A tracked robot's sprocket hangs outside a 3 mm steel side wall, which is too thin for it alone. This part stiffens the wall from inside. The datum is the sprocket's axis.

- It lies against the wall's inner face. The gearbox seats on its other side, 6 mm in from the wall's outer face.
- The gearbox's 51.95 mm spigot must rest in it.
- Four M6 screws pass through on a 75 mm circle, at 45 degrees to the level. Two M4 screws pass at 38 mm radius, 65 degrees above and below straight ahead.
- The rear wall, 2 mm thick, has its inner face 85 mm behind. It has two slots 30.4 mm high, centred 10 mm below and 38 mm above the axis.
- Room: 42 mm below, 75 mm above, 69 mm ahead.
- Load: 1,500 N at 63 mm outside the wall, and 58 Nm of drive torque.
- 200 a year, for left and right.

The sprocket tilts the wall with 1,500 N x 63 mm = 95 Nm, so the plate has to spread that well beyond the gearbox. The seat 6 mm inside the wall's outer face fixes its thickness at 3 mm. I choose S355, laser cut.

It reaches 51 mm ahead of the axis, 40 mm below and 60 mm above, and back to the rear wall. Two tabs, 30 mm high, enter that wall's slots and end flush with its outside. They place the plate for welding and tie the drive to a second wall. The two front corners have a 10 mm radius.

The middle hole is 52.4 mm, so the spigot drops in with 0.45 mm to spare and the gearbox hangs there while its screws go in. The screw holes are 6.6 and 4.5 mm. A flat plate can be turned over, so one cut shape serves left and right.

CAD program (CadQuery, mm):

```python
"""Doubler. Stiffens the wall under the drive; two tabs locate it in the rear wall.

X points forward from the rear wall's outside, Y up from the ground; the sprocket's axis is at (87, 118).
"""

import math
import cadquery as cq


def toward(start, length, angle):
    """The point at a length and an angle from start."""
    return (start[0] + length * math.cos(math.radians(angle)), start[1] + length * math.sin(math.radians(angle)))


def ring_of(circle, count, first=0):
    return [toward((0, 0), circle / 2, first + k * 360 / count) for k in range(count)]


SIDES = (1, -1)  # above, below the axis
CLEAR = {3: 3.4, 4: 4.5, 5: 5.5, 6: 6.6, 8: 9, 10: 11}  # ISO 273 medium
sheet = 2
wall_t = 3
tab_l = 30
tab_zs = (108, 156)
doubler_outline = [(sheet, 78), (138, 78), (138, 178), (sheet, 178)]
sprocket_at = (87, 118)
flange_circle = 75
flange_screws = ring_of(flange_circle, 4, 45)
spigot_hole = 52.4
holding_screws = [toward((0, 0), 38, s * 65) for s in SIDES]


def drive_holes(middle):
    """The holes that a side wall and its doubler share."""
    return (
        cq.Workplane("XY", origin=(*sprocket_at, 0))
        .circle(middle / 2)
        .extrude(wall_t)
        .pushPoints(flange_screws)
        .circle(CLEAR[6] / 2)
        .extrude(wall_t)
        .pushPoints(holding_screws)
        .circle(CLEAR[4] / 2)
        .extrude(wall_t)
    )


tabs = (
    cq.Workplane("XY")
    .pushPoints([(sheet, z) for z in tab_zs])
    .rect(2 * sheet, tab_l)
    .extrude(wall_t)
)

result = (
    cq.Workplane("XY")
    .polyline(doubler_outline)
    .close()
    .extrude(wall_t)
    .edges("|Z and >X")
    .fillet(10)
    .union(tabs)
    .cut(drive_holes(spigot_hole))
)
```
